- Turns a robot's wrist drive through a right angle into a reducer.
- Datum: the point where the two shaft axes cross; lengths run along this part's own axis, in mm.
- Driver: straight bevel, 18 teeth, module 4, 20°, same speed.
- Reducer shaft: 24.03 diameter from 32.5 to a 42 mm shoulder at 52, with a key 8 wide reaching 15 from the axis.
- A smaller gear, 53 across, turns about the driver's axis, 15 to 30 from the datum.
- The housing leaves a radius of 47. From 46 on, only the reducer's bore of 42.1 is open.
- Peak 64 N m, 24 N m continuous, 1,500 rpm, both directions.
- The room is greased. Backlash is set by shims at the driver.
- Yearly need: 1,000.

Equal speed at a right angle makes this a mitre gear, with 18 teeth like its driver. The blank is turned from 16MnCr5, the straight teeth are milled, and the part is case hardened.

The face is 10 mm wide. At its middle the pitch radius is 32.5 mm, so the peak force is 64 / 0.0325 = 2.0 kN. The root sees about 2,000 / (10 × 3.6 × 0.34) = 163 MPa. The tips reach a radius of 38.5 mm, inside the 47 allowed.

The front is dished to 32.5 mm from the datum, because the smaller gear reaches 26.5 mm toward it. This leaves 6 mm. Behind the teeth a 40 mm hub enters the reducer's bore, runs back to 52 mm and stands on the shaft's shoulder, which sets its place. The 24 mm bore presses on by 0.03 mm. The keyway reaches 15.3 mm from the axis and leaves 4.7 mm of hub above it.

The part in CadQuery (millimetres):

```python
"""J5 bevel wheel."""

import math
import cadquery as cq


def polar(radius, angle, centre=(0, 0)):
    return centre[0] + radius * math.cos(math.radians(angle)), centre[1] + radius * math.sin(math.radians(angle))


LEAD_IN = 0.5
PRESSURE_ANGLE = 20
BEVEL_MODULE = 4
BEVEL_ADDENDUM, BEVEL_DEDENDUM, BEVEL_ROOT, BEVEL_BACKLASH = 3.6, 5, 2.15, 0.05
COUNT, FACE, DISH, BACK = 18, 10, 32.5, 42  # dish, back: from the apex
HUB_DIAMETER, BORE_DIAMETER, HUB_END = 40, 24, 52
KEY_WIDTH, KEY_REACH = 8, 15.3  # reach: from the axis to the roof of the hub's keyway
CONE_DISTANCE = BEVEL_MODULE * COUNT / math.sqrt(2)


def involute(base, radius):
    angle = math.acos(min(base / radius, 1))
    return math.degrees(math.tan(angle) - angle)


def on_cone(height, scale=1.0):
    """(radius, z) of a point of a mitre gear's back cone, so high over the pitch line; the apex is the origin."""
    return scale * (CONE_DISTANCE + height) / math.sqrt(2), scale * (CONE_DISTANCE - height) / math.sqrt(2)


def bevel_blank():
    """The head's half section, from the floor of its dish over the tips to its back."""
    toe = on_cone(BEVEL_ADDENDUM, 1 - FACE / CONE_DISTANCE)
    heel = on_cone(BEVEL_ADDENDUM)
    return [(sum(toe) - DISH, DISH), toe, heel, (sum(heel) - BACK, BACK)]


def bevel_flank():
    """Three points (half width of the gap, height) of a flank, on the back cone."""
    pitch = CONE_DISTANCE
    base = pitch * math.cos(math.radians(PRESSURE_ANGLE))
    half = math.degrees((math.pi * BEVEL_MODULE / 2 + BEVEL_BACKLASH) / 2 / pitch) - involute(base, pitch)
    return [polar(r, half + involute(base, r), (-pitch, 0))[::-1] for r in (pitch - 1.8, pitch + 1, pitch + BEVEL_ADDENDUM + 0.8)]


def bevel_gaps():
    """The gaps between straight teeth, the first tooth on +x: each gap tapers toward the apex."""
    flank, foot = bevel_flank(), BEVEL_ROOT - BEVEL_DEDENDUM
    sections = []
    for size in (0.93 - FACE / CONE_DISTANCE, 1.05):
        r, z = on_cone(0, size)
        low, middle, high = [(size * w, size * h) for w, h in flank]
        sections.append(
            cq.Workplane(cq.Plane(origin=(r, 0, z), xDir=(0, 1, 0), normal=(-1, 0, -1)))
            .moveTo(*low)
            .threePointArc(middle, high)
            .lineTo(-high[0], high[1])
            .threePointArc((-middle[0], middle[1]), (-low[0], low[1]))
            .lineTo(-size * BEVEL_ROOT, size * foot)
            .threePointArc((0, -size * BEVEL_DEDENDUM), (size * BEVEL_ROOT, size * foot))
            .close()
            .val()
        )
    gap = cq.Solid.makeLoft(sections, True)
    return cq.Workplane("XY").newObject(
        [gap.rotate(cq.Vector(0, 0, 0), cq.Vector(0, 0, 1), 360 * (k + 0.5) / COUNT) for k in range(COUNT)]
    )


hub, bore = HUB_DIAMETER / 2, BORE_DIAMETER / 2
section = bevel_blank() + [
    (hub, BACK),
    (hub, HUB_END - LEAD_IN),
    (hub - LEAD_IN, HUB_END),
    (bore + LEAD_IN, HUB_END),
    (bore, HUB_END - LEAD_IN),
    (bore, DISH + LEAD_IN),
    (bore + LEAD_IN, DISH),
]
keyway = cq.Workplane("XY", origin=(0, 0, DISH)).box(
    KEY_REACH, KEY_WIDTH, HUB_END - DISH, centered=(False, True, False)
)

result = (
    cq.Workplane("XZ")
    .polyline(section)
    .close()
    .revolve(360, (0, 0, 0), (0, 1, 0))
    .cut(bevel_gaps())
    .cut(keyway)
)
```
